We are building a touch surface, 16 mm square, that tells a press from a sideways swipe. Four comb electrodes, each 5.2 mm square at 6.2 mm pitch, lie under a soft layer whose conductive underside bridges them. Design that layer.

- Below it, a spacer frame 0.25 mm thick, 16 mm outside and 14 mm inside, holds it off the combs. It is bonded to the frame.
- Above it, a stiff cap, 13.4 mm square, is bonded on. The fingertip touches only this cap, which must be free to sink and rock.
- A light touch must already register, and the signal must go on growing up to the working press of 6.5 N. Swipes reach 3 N, and a hard press 50 N.
- The rim should carry little of the press.

Our laser engraves to one depth only. Thirty pieces a year, used indoors on dry hands.

Light and firm touches need contacts of two heights. Each comb gets eight pyramids 0.30 mm high and eight of 0.22 mm. The tall ones are 0.05 mm higher than the spacer, so they rest on the comb from the start. The soft tethers let the boss ride up on them, so the short ones stand nearly the full difference of 0.08 mm clear, and join in as the press grows.

Two depths rule out our laser, so the pad is pressed from soft nitrile rubber in a two-plate mould. Nitrile also takes glue and the resistive ink that makes the pyramids conduct.

To keep the press off the rim, the middle is a 10.6 mm square boss, cut free by slots 1.3 mm wide and held by four tethers of 1.5 mm. It stands 0.3 mm above the rim, so the cap covers the slots without touching the rim and can rock under a swipe. A 50 N press goes through the feet of the 64 pyramids, 32 × 0.8² + 32 × 0.6² = 32 mm², at 50 / 32 = 1.6 MPa. That is about the elastic modulus of so soft a rubber, so it squashes them nearly flat, but they spring back when it ends. Radii of 0.5 mm at the tethers' roots keep them from tearing.

CAD program (FreeCAD, mm):

```python
"""Pyramid layer. A rubber pad, Shore 40 A: a boss on four soft tethers, with conductive pyramids that point down at the combs and carry nine tenths of a press. The tall ones touch,
the short ones join in at about 1.1 N, and all flatten as the load grows. A swipe rocks the boss, and moves an eighth of its force from the trailing pixels to the leading ones."""

import FreeCAD as App
import Part
from FreeCAD import Vector

SKIN_W = 16
SKIN_CORNER = 0.6
PAD_T = 0.8
BOSS_W = 10.6
BOSS_H = 0.3
MOAT_W, TETHER_W, TETHER_R = 1.3, 1.5, 0.5  # the slots round the boss, under the cap, and the four tethers across them
PIXEL_PITCH = 6.2
PYRAMID_PITCH, PYRAMID_ROWS, PYRAMID_TIP = 1.1, 4, 0.1
TALL, SHORT = (0.8, 0.3), (0.6, 0.22)  # base and height of the pyramids in a pixel's outer and inner rows


def grid(x_pitch, y_pitch, columns, rows):
    return [Vector((i - (columns - 1) / 2) * x_pitch, (j - (rows - 1) / 2) * y_pitch, 0)
            for i in range(columns) for j in range(rows)]


def pixels():
    return grid(PIXEL_PITCH, PIXEL_PITCH, 2, 2)


def box(x, y, height, z=0):
    return Part.makeBox(x, y, height, Vector(-x / 2, -y / 2, z))


def upright_edges(shape):
    return [e for e in shape.Edges if e.BoundBox.ZLength > 0.1]


def rounded_box(width, height, z=0):
    block = box(width, width, height, z)
    return block.makeFillet(SKIN_CORNER, upright_edges(block))


def square(width, z):
    w = width / 2
    return Part.makePolygon([Vector(-w, -w, z), Vector(w, -w, z), Vector(w, w, z), Vector(-w, w, z), Vector(-w, -w, z)])


slots = rounded_box(BOSS_W + 2 * MOAT_W, PAD_T).cut(rounded_box(BOSS_W, PAD_T))
slots = slots.cut(box(SKIN_W, TETHER_W, PAD_T)).cut(box(TETHER_W, SKIN_W, PAD_T))
slot_ends = [e for e in upright_edges(slots) if min(abs(e.CenterOfMass.x), abs(e.CenterOfMass.y)) < TETHER_W]
slots = slots.makeFillet(TETHER_R, slot_ends)

part = rounded_box(SKIN_W, PAD_T).cut(slots)
part = part.fuse(rounded_box(BOSS_W, BOSS_H, PAD_T)).removeSplitter()

pyramids = []
for (base, height), rows_apart in ((TALL, PYRAMID_ROWS - 1), (SHORT, 1)):
    pyramid = Part.makeLoft([square(PYRAMID_TIP, -height), square(base, 0)], True)
    for pixel in pixels():
        for spot in grid(PYRAMID_PITCH, rows_apart * PYRAMID_PITCH, PYRAMID_ROWS, 2):
            pyramids.append(pyramid.translated(pixel + spot))

result = part.multiFuse(pyramids).removeSplitter()
Part.show(result)
```
